Each foot of our white toy robot gets a blue band along its sides. Please design the piece for the half that faces the robot's right.

The foot half is a smooth bulge on a flat split plane. With x backward from the leg's middle, its sections are rounded arches:

- 10 mm above the floor: x = −72.5 to 43, 36.2 mm deep
- 18 mm: −68.5 to 40.8, 34 deep
- 24 mm: −63 to 37.8, 31.6 deep
- 36 mm: −50 to 32, 29.3 deep

A bumper, raised 1.9 mm, covers the toe up to 17.5 mm high and back to x = −47. Keep screw holes at (−64, 10.5) and (26, 35) free, and stay above 3 mm. The band must not peel when the foot hits furniture, and its colour can't wear through. 200,000 a year.

A colour that can't wear through means a separate blue moulding, so this is a skin that lies on the foot. I make it of ABS, 1.2 mm thick, with 0.05 mm underneath for cement. Injection moulding gives it the double curve directly, and it opens square to the split plane.

Its outline follows the bumper with a gap of 0.4 mm at the split plane, which the draft of both edges and the outline widen to about 1.3 mm on the foot's side. It runs 4 mm above the floor to the heel, and rises to 37 mm on the instep. At toe and heel it goes right to the split plane, so the band continues round the foot. Its one end on the side, below 18 mm, lies behind the bumper. That stands 1.9 mm off the foot against the band's 1.25, so whatever slides along the foot from the toe meets the bumper first. Both screw holes stay uncovered.

Cement alone would let it slide during gluing. Two pegs of 2.4 mm, at x = −30 and 8, both 12 mm high, locate it and enter the foot by 2.6 mm. They point along the mould's opening, so they need no side core.

The part in FreeCAD (millimetres):

```python
"""Foot trim right."""

import math
import FreeCAD as App
import Part
from FreeCAD import Vector

THIN = 1.2
DEEP_DRAFT, SHELL_DRAFT = 0.6, 1.5  # degrees: ribs and bosses; shells at the seam
END_LEAN = 0.014  # draft of a shell's flat ends, as a slope
GLUE = 0.05
TALL = 60  # higher than any half shell
PEG_D, PEG_LONG = 2.4, 2.6  # the pegs of coloured trims
FOOT = [(2.5, -73, 43, 36.6, 2.8), (10, -72.5, 43, 36.2, 2.8), (18, -68.5, 40.8, 34, 2.8), (24, -63, 37.8, 31.6, 2.8), (30, -58, 34.5, 30.3, 2.8), (36, -50, 32, 29.3, 2.8), (42, -41, 29.5, 27.7, 2.8), (48, -31, 25.5, 25, 2.8)]
FOOT_TRIM = [(-80, 18.1), (-49.5, 17.7, 5.4), (-46.5, 4), (49, 4), (49, 16), (0, 21, 100), (-28, 24.5, 12), (-40, 37), (-48.5, 30.5, 30), (-57, 26, 20), (-80, 24.5)]
FOOT_TRIM_PEGS = [(-30, 12), (8, 12)]


def outline(corners, z=0, grow=0):
    """The edges round corners (x, y) or (x, y, radius), moved outward by grow. A radius shrinks to what its sides allow."""
    if sum(p[0] * q[1] - p[1] * q[0] for p, q in zip(corners, [*corners[1:], corners[0]])) < 0:
        corners = corners[::-1]
    spots, bends = [Vector(p[0], p[1], z) for p in corners], []
    for k, spot in enumerate(spots):
        before, after = spot - spots[k - 1], spots[(k + 1) % len(spots)] - spot
        a, b = Vector(before).normalize(), Vector(after).normalize()
        turn = math.atan2(a.cross(b).z, a.dot(b))
        out, half = Vector(a.y + b.y, -a.x - b.x, 0).normalize(), math.tan(abs(turn) / 2)
        tip = spot + out * (grow / math.cos(turn / 2))
        radius = corners[k][2] if len(corners[k]) > 2 else 0
        if radius:
            radius = max(min(radius, 0.47 * min(before.Length, after.Length) / half) + grow * math.copysign(1, turn), 0.1)
            bends.append((tip - a * (radius * half), tip - out * math.copysign(radius * (1 / math.cos(turn / 2) - 1), turn), tip + b * (radius * half)))
        else:
            bends.append((tip,))
    edges = []
    for bend, following in zip(bends, [*bends[1:], bends[0]]):
        if len(bend) > 1:
            edges.append(Part.Arc(*bend).toShape())
        edges.append(Part.LineSegment(bend[-1], following[0]).toShape())
    return edges


def pad(corners, z0, z1, draft):
    """A drafted extrusion, true to its outline at z0. It narrows toward z1; a negative draft widens it."""
    near, far = outline(corners, z0), outline(corners, z1, -abs(z1 - z0) * math.tan(math.radians(draft)))
    faces = [Part.Face(Part.Wire(near)), Part.Face(Part.Wire(far))]
    for a, b in zip(near, far):
        if isinstance(a.Curve, Part.Circle):
            faces.append(Part.makeLoft([Part.Wire([a]), Part.Wire([b])], False, True).Faces[0])
        else:
            (a0, a1), (b0, b1) = [[e.valueAt(e.FirstParameter), e.valueAt(e.LastParameter)] for e in (a, b)]
            faces.append(Part.Face(Part.makePolygon([a0, a1, b1, b0, a0])))
    body = Part.makeCompound(faces)
    body.sewShape()
    return Part.makeSolid(body)


def level(rows):
    """Rows (y, x0, x1, height, fullness) that lie square to y, as rows from rim to rim."""
    return [(x0, y, x1, y, high, full) for y, x0, x1, high, full in rows]


def spaced(rows, count):
    """So many rows at even steps, on curves that pass through the given ones without overshooting."""
    steps = [max(math.dist(a[:2], b[:2]), math.dist(a[2:4], b[2:4]), math.hypot(math.dist(a[:4], b[:4]) / 2, a[4] - b[4])) for a, b in zip(rows, rows[1:])]
    rates = [[(v - u) / h for u, v in zip(a, b)] for a, b, h in zip(rows, rows[1:], steps)]
    slopes = [rates[0], *([2 * p * q / (p + q) if p * q > 0 else 0 for p, q in zip(a, b)] for a, b in zip(rates, rates[1:])), rates[-1]]
    out = []
    for i in range(count):
        s, k = i * sum(steps) / (count - 1), 0
        while k < len(steps) - 1 and s > steps[k]:
            s, k = s - steps[k], k + 1
        t, h = s / steps[k], steps[k]
        out.append([(1 + 2 * t) * (1 - t) ** 2 * a + t * (1 - t) ** 2 * h * p + t * t * (3 - 2 * t) * b + t * t * (t - 1) * h * q for a, b, p, q in zip(rows[k], rows[k + 1], slopes[k], slopes[k + 1])])
    return out


def frame_of(row):
    a, b = complex(*row[:2]), complex(*row[2:4])
    return (a + b) / 2, (b - a) / abs(b - a)


def inset(rows, wall):
    """The rows of the surface that lies a wall further in (out, if negative)."""
    fine, out, sign = spaced(rows, 160), [], math.copysign(1, wall)
    for k, row in enumerate(fine):
        middle, across = frame_of(row)
        seen = [((complex(*r[:2]) - middle) / across, (complex(*r[2:4]) - middle) / across, r[4]) for r in fine[max(k - 30, 0):k + 31]]
        reach = lambda spots: sign * min(sign * size - math.sqrt(wall**2 - off**2) for size, off in spots if abs(off) < abs(wall))
        left, right = reach((-a.real, a.imag) for a, _, _ in seen), reach((b.real, b.imag) for _, b, _ in seen)
        high = reach((h, (a + b).imag / 2) for a, b, h in seen)
        a, b = middle - left * across, middle + right * across
        out.append((a.real, a.imag, b.real, b.imag, high, row[5]))
    return out


def spline(points, start, end):
    """A smooth cubic edge through points at parameters 0, 1, 2..., with the exact derivatives start and end."""
    last = len(points) - 1
    slopes = [start, *((q - p) * 0.5 for p, q in zip(points, points[2:])), end]
    for _ in range(40):
        for i in range(1, last):
            slopes[i] = ((points[i + 1] - points[i - 1]) * 3 - slopes[i - 1] - slopes[i + 1]) * 0.25
    inner = [points[i] * 2 - points[i + 1] + (slopes[i] * 2 + slopes[i + 1]) * (1 / 3) for i in range(1, last)]
    poles = [points[0], points[0] + start * (1 / 3), *inner, points[-1] - end * (1 / 3), points[-1]]
    curve = Part.BSplineCurve()
    curve.buildFromPolesMultsKnots(poles, [4] + [1] * (last - 1) + [4], [float(i) for i in range(last + 1)], False, 3)
    return curve.toShape()


def arch(row, lean, flare):
    """The section of a row: an arch from rim to rim (fullness 2 is an ellipse, 4 nearly square), with draft on its legs."""
    (middle, across), half, high, power = frame_of(row), math.dist(row[:2], row[2:4]) / 2, row[4] + 1, 2 / row[5]
    narrow = min(flare * high, 0.4 * half)
    turns = [math.pi / 2 * (1 - math.cos(k * math.pi / 120)) for k in range(121)]
    rises = [abs(math.sin(t)) ** power if 0 < k < 120 else 0 for k, t in enumerate(turns)]
    fine = [(-(half - narrow * r) * math.copysign(abs(math.cos(t)) ** power, math.cos(t)), high * r) for t, r in zip(turns, rises)]
    run = [0]
    for p, q in zip(fine, fine[1:]):
        run.append(run[-1] + math.dist(p, q))

    def place(u, z):
        spot = middle + across * complex(u, lean * (z - 1))
        return Vector(spot.real, spot.imag, z - 1)

    points = []
    for s in (run[-1] * k / 10 for k in range(11)):
        i = min(sum(r <= s for r in run), 120) - 1
        points.append(place(*(p + (q - p) * (s - run[i]) / (run[i + 1] - run[i]) for p, q in zip(fine[i], fine[i + 1]))))
    legs = [(place(narrow, way * high) - place(0, 0)).normalize() * (run[-1] / 10) for way in (1, -1)]
    return Part.Wire([spline(points, *legs), Part.makeLine(points[-1], points[0])])


def skin(rows, wall=0):
    """A smooth half body over the seam, through rows (x, y, x, y, height, fullness) from rim to rim, the first rim on the left.
    With a negative wall: a relief over it. It runs on 1 under the seam."""
    count = min(2 * len(rows) + 2, 18)
    rows = spaced(inset(rows, wall) if wall else rows, count)
    slope, arches = math.tan(math.radians(SHELL_DRAFT)), []
    for k, row in enumerate(rows):
        a, b, across = rows[max(k - 1, 0)], rows[min(k + 1, count - 1)], frame_of(row)[1]
        moves = [(complex(*b[i:i + 2]) - complex(*a[i:i + 2])) / across for i in (0, 2)]
        steep = min(max(abs(m) / max(abs(m.imag), 0.01) for m in moves), 2.5)
        arches.append(arch(row, END_LEAN * (1 - 2 * k / (count - 1)), slope * steep))
    return Part.makeLoft(arches, True, False, False, 8)


def relief(rows, rise, corners):
    """A raised panel on a skin."""
    under = Part.makeBox(200, 100, 2, Vector(-100, -20, -2))
    return skin(rows, -rise).common(pad(corners, -0.5, TALL, DEEP_DRAFT).cut(under))


def height_of(body, at):
    line = Part.makeLine(Vector(*at, 0), Vector(*at, TALL))
    return max(v.Z for v in body.common(line).Vertexes)


def trim(rows, corners, pegs):
    """A coloured shell that lies on a skin, with pegs that go through it."""
    cover = relief(rows, THIN + GLUE, corners).cut(skin(rows, -GLUE))
    body = skin(rows)
    for at in pegs:
        foot = Vector(*at, height_of(body, at) - PEG_LONG)
        cover = cover.fuse(Part.makeCylinder(PEG_D / 2, PEG_LONG + THIN / 2, foot))
    return cover.removeSplitter()


shape = trim(level(FOOT), FOOT_TRIM, FOOT_TRIM_PEGS)

result = shape.mirror(Vector(0, 0, 0), Vector(0, 0, 1))
Part.show(result)
```
